Design the piece that joins the elbow reducer to the forearm and lines up its motor.

Distances run from the back of the reducer's flange. The reducer is Ø159 over the flange, and its Ø130 pilot reaches to 22. The forearm plate lies from 22 to 50, bored Ø134 for 8.5 mm, then Ø78.6 through. The motor bears on the plate at 50, with a Ø70 pilot 3 mm long. Both pilots are h7. The motor's gear must run within 0.025 mm of the reducer's centre.

A 30 × 72 × 10 shaft seal keeps grease from the motor. An M6 grease nipple sits 53 mm from the axis, toward the forearm's short end.

Sixteen M6 screws on Ø147, 12 kN each, clamp everything: the steel ring that bears the stops, the reducer's flange behind it, this piece and the plate. Four Ø8 pins share that circle, each midway between two screws, at −22.5°, 22.5°, 90° and 157.5° from the forearm's long direction, counter-clockwise as seen from the motor. They run from the ring into the plate, and pass clear through the flange. Torque peaks at 930 N m, and at 2,620 N m on the stops. Yearly need: 10.

Centring the gear decides the form. If reducer and motor were each centred by the forearm plate, the errors of two set-ups would add. A cup with a neck through the plate holds the Ø130, Ø72 and Ø70 seats, all turned in one chucking from 6061 bar. That leaves the pilots' play. At h7 they may be 0.040 and 0.030 mm under size, so in seats of exactly Ø130 and Ø70 the gear could stand (0.040 + 0.030) / 2 = 0.035 mm off centre, 0.010 too much. Both seats are therefore turned to the measured pilots of the reducer and motor that they take, at most 0.02 mm over them, which keeps the pilots' centres within (0.02 + 0.02) / 2 = 0.02 mm of each other and leaves 0.005 mm for the turning. The program gives both seats their nominal size. A new motor or reducer is measured against its seat before it goes in.

The cup's rim is Ø159 and fills the 22 mm between flange and plate. Its 6 mm web starts 2 mm behind the reducer. The neck is Ø78, which leaves 3 mm round the seal, and ends 0.2 mm below the plate's face, so that the motor bears on the plate.

Friction carries the working torque: 16 × 12 kN × 0.12 × 0.0735 m = 1,690 N m, against 930. On a stop the pins take the remaining 930 N m, about 3.2 kN each. Their holes are reamed in one pass through ring, spacer and forearm, screwed together, so all four share the load; the three stay a set. The nipple's thread goes through the web into the grease room.

The part in OpenSCAD (millimetres):

```openscad
// Elbow spacer. The back of the reducer's flange lies at z = 38; z points toward the motor, x along the forearm.

$fn = 192;
eps = 0.1;

LEAD_IN = 0.5;
WIDE_PLAY = 0.1;
MEDIUM_PILOT = 70;  // axis 3
ELBOW_RV_OD = 159;
ELBOW_RV_REAR_D = 130;
ELBOW_RV_BACK = 43;
ELBOW_RV_PCD = 147;
ELBOW_RV_CLEAR = 6.6;  // M6
CASE_N = 16;  // screws round each case
DOWEL_D = 8;
MEDIUM_SEAL = 72;
MEDIUM_SEAL_W = 10;
ARM_IN = -5;
FORE_IN = 60;
FORE_T = 28;
FORE_OUT = FORE_IN + FORE_T;
SPACER_SPIGOT = 134;
SPACER_SPIGOT_H = 8;
SPACER_WEB = 6;
SPACER_NECK = 78;
SPACER_SHORT = 0.2;
ELBOW_GREASE_X = -53;
ELBOW_GREASE_D = 6;
ELBOW_DOWEL_ANGLES = [-22.5, 22.5, 90, 157.5];

// The seats of reducer (inner) and motor (pilot) have their nominal size here; they are turned to the measured pilots, at most 0.02 over them
c = LEAD_IN;
outer = ELBOW_RV_OD / 2;
inner = ELBOW_RV_REAR_D / 2;
spigot = (SPACER_SPIGOT - WIDE_PLAY) / 2;
neck = SPACER_NECK / 2;
pilot = MEDIUM_PILOT / 2;
seal = MEDIUM_SEAL / 2;
mouth = ARM_IN + ELBOW_RV_BACK;
back = FORE_IN + SPACER_SPIGOT_H;
end = FORE_OUT - SPACER_SHORT;
web_floor = back - SPACER_WEB;

// n angles spread evenly round a circle
function ring(n, start = 0) = [for (k = [0 : n - 1]) start + 360 * k / n];

// Through holes on a bolt circle
module holes_at(pcd, angles, d) {
    for (a = angles)
        rotate([0, 0, a])
            translate([pcd / 2, 0, mouth - eps])
                cylinder(d = d, h = back - mouth + 2 * eps);
}

module body() {
    rotate_extrude()
        polygon([
            [inner + 2 * c, mouth],
            [outer, mouth],
            [outer, FORE_IN],
            [spigot, FORE_IN],
            [spigot, back - c],
            [spigot - c, back],
            [neck, back],
            [neck, end - c],
            [neck - c, end],
            [pilot + c, end],
            [pilot, end - c],
            [pilot, web_floor + MEDIUM_SEAL_W],
            [seal, web_floor + MEDIUM_SEAL_W],
            [seal, web_floor + c],
            [seal + c, web_floor],
            [inner, web_floor],
            [inner, mouth + 2 * c]
        ]);
}

module spacer() {
    difference() {
        body();
        holes_at(ELBOW_RV_PCD, ring(CASE_N, 180 / CASE_N), ELBOW_RV_CLEAR);
        holes_at(ELBOW_RV_PCD, ELBOW_DOWEL_ANGLES, DOWEL_D);
        translate([ELBOW_GREASE_X, 0, web_floor - eps])
            cylinder(d = ELBOW_GREASE_D, h = SPACER_WEB + 2 * eps);
    }
}

spacer();
```
